The panel above the hatch closes the upper front of a laser cabinet. A shutter runs close behind it, so it must not be pushed in, and no light may pass under it. Measure y backwards from the cabinet's face, z from the floor, x from the centre.

- Side cheeks: x ±265. The panel's outer face lies at y 20.
- Frame rail at the top: y 64 to 124, top at z 2,076, M5 threads at x ±220, y 94. The roof, 2 mm thick, is screwed down over the panel, its top at z 2,080.
- Front plate below: a flange on its top edge, z 1,597.5 to 1,599.5, reaches back to y 19.8.
- Guides behind, beyond x ±249: stop faces at y 22.5, from z 1,589.5 to 1,597.
- The shutter's tag passes at y 24.

A separate cover is welded to its face: a pan of 1.5 mm steel sheet, 15 mm deep, x ±245, z 1,610 to 2,043. Quantity: ten a year.

One bend does the whole job. The panel is 2 mm DC01 sheet, laser-cut, bent and powder coated, 529 mm wide, which leaves 0.5 mm to each cheek.

Its top flange runs back to y 124 and fills the 2 mm between rail and roof. The roof's two front screws pass through it, so it needs no fixings of its own.

The face drops from there to z 1,590. Its foot hangs behind the front plate's flange, 7.5 mm below the flange's underside and 0.2 mm behind its edge, so light has no straight way through. The foot needs no screws either: the flange stops it in front, and the guides' stop faces stop it after 0.5 mm behind. Its back is at y 22, so at the stop faces it stays 1.5 mm short of the tag's path. Between them, over 498 mm, the sheet alone could be pushed into the tag; the welded cover stiffens it. The lowest 50 mm of panel and cover together have a second moment of area of about 7,200 mm⁴, so a push of 100 N in the middle bends them by 100 × 498³ / (48 × 210,000 × 7,200) = 0.2 mm, and 1.3 mm is left.

CAD program (CadQuery, mm):

```python
"""Upper front. Its foot laps down behind the front plate's flange."""

import cadquery as cq

CLEAR = {3: 3.4, 4: 4.5, 5: 5.5, 6: 6.6}

HEIGHT = 2080
PILLAR_IN = 265
HOOD_Z = 1600
SHEET = 2
BEND_R = 2
TUBE = 60
SET_BACK_Y = 94
PANEL_SCREW_X = 220
RECESS_Y = 20
LAP_Z = HOOD_Z - 10

PANEL_HALF = PILLAR_IN - 0.5
TOP_Z = HEIGHT - SHEET
BACK_Y = SET_BACK_Y + TUBE / 2

# Sheet bent square at the top edge
panel = (
    cq.Workplane("YZ")
    .polyline([
        (BACK_Y, TOP_Z),
        (RECESS_Y, TOP_Z),
        (RECESS_Y, LAP_Z),
        (RECESS_Y + SHEET, LAP_Z),
        (RECESS_Y + SHEET, TOP_Z - SHEET),
        (BACK_Y, TOP_Z - SHEET),
    ])
    .close()
    .extrude(PANEL_HALF, both=True)
    .edges("|X and <Y and >Z")
    .fillet(BEND_R + SHEET)
    .edges(cq.selectors.NearestToPointSelector((0, RECESS_Y + SHEET, TOP_Z - SHEET)))
    .fillet(BEND_R)
)

# Clearance holes for the roof's screws
holes = (
    cq.Workplane("XY", origin=(0, SET_BACK_Y, HEIGHT))
    .pushPoints([(-PANEL_SCREW_X, 0), (PANEL_SCREW_X, 0)])
    .circle(CLEAR[5] / 2)
    .extrude(-3 * SHEET)
)

result = panel.cut(holes)
```
